A crane boom is a closed box: two side plates with a flange lying on their upper edges. Once the box is shut, that joint can only be welded from outside. We want something along the inside of each side plate's upper edge that supports the root of the weld and widens the flange's seat.

Datum is the foot pin, with x toward the nose pin at (2040, 0). The edge leaves a 56 mm radius round the foot pin, runs toward (610, 612), rounds that corner at 510 mm radius, and runs on to touch a 61 mm radius round the nose pin. The box ends 140 mm before that last point, with a full-width end plate 8 mm thick just inside, whose inner face lies 21 mm back from that end. Cross plates inside the boom have corner notches, 9 mm wide and 28 mm deep, to let the piece through. It carries no load of its own. We need 60 a year.

A flat strip laid against the side plate is enough, with its upper edge flush with the plate's edge. It is 4.8 mm S355 and 20 mm wide. In the cross plates' notches that leaves about 4 mm beside it and at least 8 mm under it, so the plates go in without trimming.

The edge bends through about 62° at the knee. Bending a strip on edge to match a 510 mm radius would be slow and never quite flush. I cut the whole curve from plate in one piece, with radii of 510 and 490 mm. It is about 2.1 m long, and the flange meets no joint under its weld.

At the nose it stops 30 mm before the end of the box, which clears the end plate by about 9 mm. At the foot it starts 110 mm up the straight.

The piece is symmetrical through its thickness, so the same blank fits both sides. It is welded to the side plate before the box is closed.

The model, in FreeCAD:

```python
"""Top backing."""

import math
import FreeCAD as App
import Part
from FreeCAD import Vector

T5 = 4.76
BOOM_LENGTH = 2040
BOOM_BOX_END = 140
FOOT_RADIUS = 56
NOSE_RADIUS = 61
KNEE_TOP = (610, 612)
KNEE_TOP_RADIUS = 510
BACKING, BACKING_START, BACKING_END = 20, 110, 30


def polar(length, angle, start=(0, 0)):
    return (start[0] + length * math.cos(math.radians(angle)), start[1] + length * math.sin(math.radians(angle)))


def heading(a, b):
    return math.degrees(math.atan2(b[1] - a[1], b[0] - a[0]))


def carried(point, origin, angle):
    """A point given on a link, seen from outside that link."""
    return polar(point[1], angle + 90, polar(point[0], angle, origin))


def radius_of(node):
    return node[2] if len(node) > 2 else 0


def tangent(a, b):
    """Start, end and direction of the straight from node a to node b. A node is a corner (x, y) or an arc (x, y, radius), turning left if the radius is positive."""
    angle = heading(a, b) - math.degrees(math.asin((radius_of(b) - radius_of(a)) / math.dist(a[:2], b[:2])))
    return polar(radius_of(a), angle - 90, a), polar(radius_of(b), angle - 90, b), angle


def blend(before, corner, after, radius):
    """The arc node that rounds a corner."""
    come, go = tangent(before, corner)[2], tangent(corner, after)[2]
    turn = (go - come + 180) % 360 - 180
    radius = math.copysign(radius, turn)
    return (*polar(radius / math.cos(math.radians(turn / 2)), come + turn / 2 + 90, corner), radius)


def outline(*nodes):
    """A face drawn anticlockwise round its nodes."""
    ends = nodes[1:] + nodes[:1]
    straights = [tangent(a, b) for a, b in zip(nodes, ends)]
    edges = []
    for node, (start, end, angle), (onward, _, go) in zip(ends, straights, straights[1:] + straights[:1]):
        edges.append(Part.LineSegment(Vector(*start, 0), Vector(*end, 0)).toShape())
        if math.dist(end, onward) > 1e-6:
            turn = (go - angle + 180) % 360 - 180
            middle = polar(radius_of(node), angle + turn / 2 - 90, node)
            edges.append(Part.Arc(Vector(*end, 0), Vector(*middle, 0), Vector(*onward, 0)).toShape())
    return Part.Face(Part.Wire(edges))


def band(path, thickness):
    """The section of a strip with one bend, lying on the left of its path: start, arc node, end."""
    start, bend, end = path
    first, last = tangent(start, bend)[2], tangent(bend, end)[2]
    return outline(start, bend, end, polar(thickness, last + 90, end), (*bend[:2], thickness - bend[2]), polar(thickness, first + 90, start))


FOOT, NOSE = (0, 0, FOOT_RADIUS), (BOOM_LENGTH, 0, NOSE_RADIUS)
BACK_ARC = blend(NOSE, KNEE_TOP, FOOT, KNEE_TOP_RADIUS)
LOWER_BACK, UPPER_BACK = tangent((0, 0, -FOOT_RADIUS), (*BACK_ARC[:2], -KNEE_TOP_RADIUS)), tangent((*BACK_ARC[:2], -KNEE_TOP_RADIUS), (BOOM_LENGTH, 0, -NOSE_RADIUS))
BACK_END = polar(-BOOM_BOX_END, UPPER_BACK[2], UPPER_BACK[1])


def on_edge(edge, along, out=0):
    return carried((along, out), edge[0], edge[2])


strip = band((polar(-BACKING_END, UPPER_BACK[2], BACK_END), BACK_ARC, on_edge(LOWER_BACK, BACKING_START)), BACKING).extrude(Vector(0, 0, T5))

result = strip
Part.show(result)
```
